- Carries and drives one rear wheel of a tracked crawler. It turns at 20 rpm both ways, with 12 N m at peak.
- Datum: the housing's inner face, z outward.
- Two 6002 bearings (bore 15, width 9) start at z = 7 and 29.5. The inner one floats in its housing.
- A gear with bore 15 sits from z = 16.5 to 27.5, and the wheel's hub with bore 15 from z = 46 to 59. Both have 5 mm keyways reaching 9.8 from the axis.
- A lip seal for a 20 mm shaft lies at z 39 to 43.
- The housing's floor below the axle is at z = 3, and the axle may float 0.5 inward.
- Wheel loads at z = 57: 245 N up from the floor and 300 N of level belt pull. In a turn on the spot the floor gives 122 N up and 100 N along the axle, at radius 68.
- Water and dust reach the seal's outer side.
- The hub must be clamped from the outer end and come off for service.
- 100 pieces a year.

Bending peaks at the outer bearing, in a turn: √((122 x 23 + 100 x 68)² + (300 x 23)²) = 11,800 N mm, or 36 MPa in a 15 mm shaft. Strength is no problem, so rust under the seal decides the material. Stainless 303 also turns and taps well.

One 20 mm collar, from z = 38.5 to 46, does three jobs: the outer bearing stops against it, the seal runs on it and the hub seats on it. A circlip groove at z = 5.8 to 7 retains the inner bearing.

Two milled seats take square-ended 5 x 5 x 10 keys. These bear over their whole length, at 1,600 N / (2 x 10) = 80 MPa at peak. The seats are cut tight, so a reversal finds no play there. The outer one runs out through the shaft's end.

The axle ends at z = 58.8, 0.2 mm inside the hub's face, so the screw in its M6 end thread clamps the hub. Its inner end is at z = 4.5, 1.5 mm off the floor.

The model, in CadQuery:

```python
"""Axle."""

import math
import cadquery as cq

LEAD_IN = 0.5                   # chamfer on bores, spigots and shaft ends
SLIP = 0.02                     # taken off a shaft for a locating fit
END_FLOAT = 0.2                 # a hub stands so far past its shaft's end, so that the end screw clamps it
PITCH = {3: 0.5, 4: 0.7, 5: 0.8, 6: 1.0, 8: 1.0, 12: 1.0}  # by thread size; M8 and M12 are fine threads
DRILL_POINT = 140
AXLE_D = 15
BEARING_B = 9
JOURNAL_D = AXLE_D + 0.006                # the middle of k6
INNER_BEARING_W, OUTER_BEARING_W = 7, 29.5
AXLE_START_W, COLLAR_W, HUB_W, HUB_L = 4.5, OUTER_BEARING_W + BEARING_B, 46, 13
AXLE_END_W = HUB_W + HUB_L - END_FLOAT
COLLAR_D = 20
AXLE_THREAD = 11
SHAFT_CLIP_D = 14.3
SHAFT_CLIP_T = 1
CLIP_PLAY = 0.2
SHAFT_GROOVE_W = INNER_BEARING_W - SHAFT_CLIP_T - CLIP_PLAY
KEY_B = 5
KEY_SEAT = 3
KEY_L = 10
KEYSEAT_CORNER = 2
KEY_TIGHT_B = KEY_B - 0.028               # the middle of P9, in axle and gear; the wheel's hub, which a screw clamps, has JS9
HUB_KEY_W = AXLE_END_W - KEY_L / 2
SHIM_T = 0.5
GEAR_RING_T = 2                           # spacer ring between gear and outer bearing; it keeps the gear off the circlip in that bearing's housing
GEAR_W = INNER_BEARING_W + BEARING_B + SHIM_T
GEAR_L = OUTER_BEARING_W - GEAR_RING_T - GEAR_W
GEAR_KEY_W = GEAR_W + GEAR_L - END_FLOAT - KEY_L / 2


def point_length(diameter):
    return diameter / 2 / math.tan(math.radians(DRILL_POINT / 2))


def turned(outline):
    """A half section (radius, z), revolved about Z."""
    return cq.Workplane("XZ").polyline(outline).close().revolve(360, (0, 0), (0, 1))


def blind_hole(diameter, depth, drill, run_out):
    """A tapped or reamed hole: full size to its depth, then the pilot drill and its point."""
    r, bottom = diameter / 2, -depth - run_out
    return turned([(0, 0), (r, 0), (r, -depth), (drill / 2, -depth), (drill / 2, bottom), (0, bottom - point_length(drill))])


def tapped_hole(size, depth):
    return blind_hole(size, depth, size - PITCH[size], 3 * PITCH[size])


KEY_REACH = (KEY_L + END_FLOAT) / 2 + KEYSEAT_CORNER
GEAR_KEYSEAT = (GEAR_KEY_W - KEY_REACH, GEAR_KEY_W + KEY_REACH)
HUB_KEYSEAT = (HUB_KEY_W - KEY_REACH, AXLE_END_W + KEY_B / 2)  # it runs out through the axle's end


def keyseat(start, end):
    return (
        cq.Workplane("YZ", origin=(AXLE_D / 2 - KEY_SEAT, 0, (start + end) / 2))
        .rect(KEY_TIGHT_B, end - start)
        .extrude(KEY_SEAT + LEAD_IN)
        .edges("|X")
        .fillet(KEYSEAT_CORNER)
    )


keyseats = [GEAR_KEYSEAT, HUB_KEYSEAT]

r, seat = JOURNAL_D / 2, (AXLE_D - SLIP) / 2
axle = turned([
    (0, AXLE_START_W), (r - LEAD_IN, AXLE_START_W), (r, AXLE_START_W + LEAD_IN),
    (r, SHAFT_GROOVE_W), (SHAFT_CLIP_D / 2, SHAFT_GROOVE_W), (SHAFT_CLIP_D / 2, INNER_BEARING_W), (r, INNER_BEARING_W),
    (r, COLLAR_W), (COLLAR_D / 2 - LEAD_IN, COLLAR_W), (COLLAR_D / 2, COLLAR_W + LEAD_IN), (COLLAR_D / 2, HUB_W),
    (seat, HUB_W), (seat, AXLE_END_W - LEAD_IN), (seat - LEAD_IN, AXLE_END_W), (0, AXLE_END_W)])
for ends in keyseats:
    axle = axle.cut(keyseat(*ends))
axle = axle.cut(tapped_hole(6, AXLE_THREAD).translate((0, 0, AXLE_END_W)))

result = axle
```
